We need the left-hand duct that feeds three air tubes across the top of a stove's firebox and holds their left ends. 2,000 a year.

Datum O lies on the duct's face toward the fire, 33.7 inside the side wall. A line through O falls 9 degrees toward the back. The tubes, 25.4 in diameter, are centred on it at 0, 105 and 210, the first one 1.9 below the line. They reach 12 past the face and grow 7 lengthwise when hot. Each left end has a round-ended slot 4.76 wide and 21 long, in line with its jets, which must point forward and 11 degrees below level.

A front duct closes the space 71 ahead of O, the back wall 258.2 behind; wall corners have a 7.9 radius. A riser delivers the air: it fills the last 34 before the back wall, and its open top is 75 below O. Brick tops are 103 below O. A baffle board's upper face lies 44.5 above the tube line and parallel to it; a blanket laid over it must seal on your part too.

The side wall, back wall and front duct close three sides, so the part is a web with two flanges folded out to the side wall. It is 3.04 mm S235, laser cut, bent on the brake and seam welded.

The upper flange follows the 9 degree slope, flush with the board's top, so that the blanket lies on both. The lower flange stops where the riser begins, which leaves the riser's mouth open, and the web stands on the riser. A 7.9 radius on the upper flange's rear corner follows the wall.

Three 26 mm sockets give the tubes 0.6 of play. In each, a tooth 4 wide projects 3 inward, through the tube's slot. It sits on the socket's front side, 11 degrees below level as seen from the centre, so a tube can only go in with its jets aimed. The tooth leaves the tube free to slide, and the slot has about 8 mm beyond it, enough for 7 of growth.

CAD program (CadQuery, mm):

```python
"""Left channel."""

import math
import cadquery as cq

PLATE = 4.76
DUCT = 3.04
SHEET = 1.9
BODY_W = 610
BODY_D = 394
BODY_R = 12.7
WALL_X, BACK_Y = BODY_W / 2 - PLATE, BODY_D - PLATE
DUCT_Y = 60
FIREBOX_W, CHANNEL_Z = 533, 492
RISER_D = 34
RISER_Z = 500
TUBE_D = 25.4
SOCKET_D = 26
TUBE_Y, TUBE_Z, TUBE_PITCH, RAKE, JET_DIP = 131, 575, 105, 9, 20
TOOTH_W = 4
TOOTH_L = 3
BAFFLE = (520.7, 228.6, 31.75)
BAFFLE_TOP = TUBE_D / 2 + BAFFLE[2]  # flush with the channels' tops, so that the blanket seals the gaps beside the board
SOCKETS = [(0, -SHEET), (TUBE_PITCH, 0), (2 * TUBE_PITCH, 0)]  # along the sloping tube line, and above it; a sheet lies between the front tube and the board


def flange(start, end, out, up, t, height):
    """A square flange on the edge start-end of a sheet's inner face, which runs `out`; it stands `height` over the outer face."""
    start, end, out, up = cq.Vector(start), cq.Vector(end), cq.Vector(out), cq.Vector(up)
    along = up.cross(out)
    c = math.sqrt(0.5)
    return (
        cq.Workplane(cq.Plane(origin=start, xDir=up, normal=along))
        .moveTo(-t, 0)
        .threePointArc((t - 2 * t * c, 2 * t * c), (t, 2 * t))
        .lineTo(height - t, 2 * t)
        .lineTo(height - t, t)
        .lineTo(t, t)
        .threePointArc((t - t * c, t * c), (0, 0))
        .close()
        .extrude((end - start).dot(along))
    )


side = -1

front, back, low = DUCT_Y - TUBE_Y, BACK_Y - TUBE_Y, CHANNEL_Z - TUBE_Z + 2 * DUCT
riser, step = back - RISER_D, RISER_Z - TUBE_Z
rake, depth = math.radians(RAKE), WALL_X - FIREBOX_W / 2
high = lambda y: (BAFFLE_TOP - 2 * DUCT) / math.cos(rake) - y * math.tan(rake)
x, up, end = side * DUCT, (side, 0, 0), back - 2 * DUCT * math.sin(rake)

channel = (
    cq.Workplane("YZ")
    .polyline([(front, low), (riser, low), (riser, step), (back, step), (back, high(back)), (front, high(front))])
    .close()
    .extrude(x)
)

for p in SOCKETS:
    raked = cq.Workplane("YZ").transformed(rotate=(0, 0, -RAKE)).center(*p)
    socket = raked.circle(SOCKET_D / 2).extrude(x)
    # a tooth in each socket aims the jets
    tooth = (
        cq.Workplane(raked.plane)
        .transformed(rotate=(0, 0, 180 + JET_DIP))
        .center(SOCKET_D / 2, 0)
        .rect(2 * TOOTH_L, TOOTH_W)
        .extrude(x)
    )
    channel = channel.cut(socket.cut(tooth))

channel = (
    channel
    .union(flange((x, front, low), (x, riser, low), (0, 0, -1), up, DUCT, depth))
    .union(flange((x, front, high(front)), (x, end, high(end)), (0, math.sin(rake), math.cos(rake)), up, DUCT, depth))
)

result = channel.faces("<X").edges(">Y").fillet(BODY_R - PLATE)  # follows the corner of the walls
```
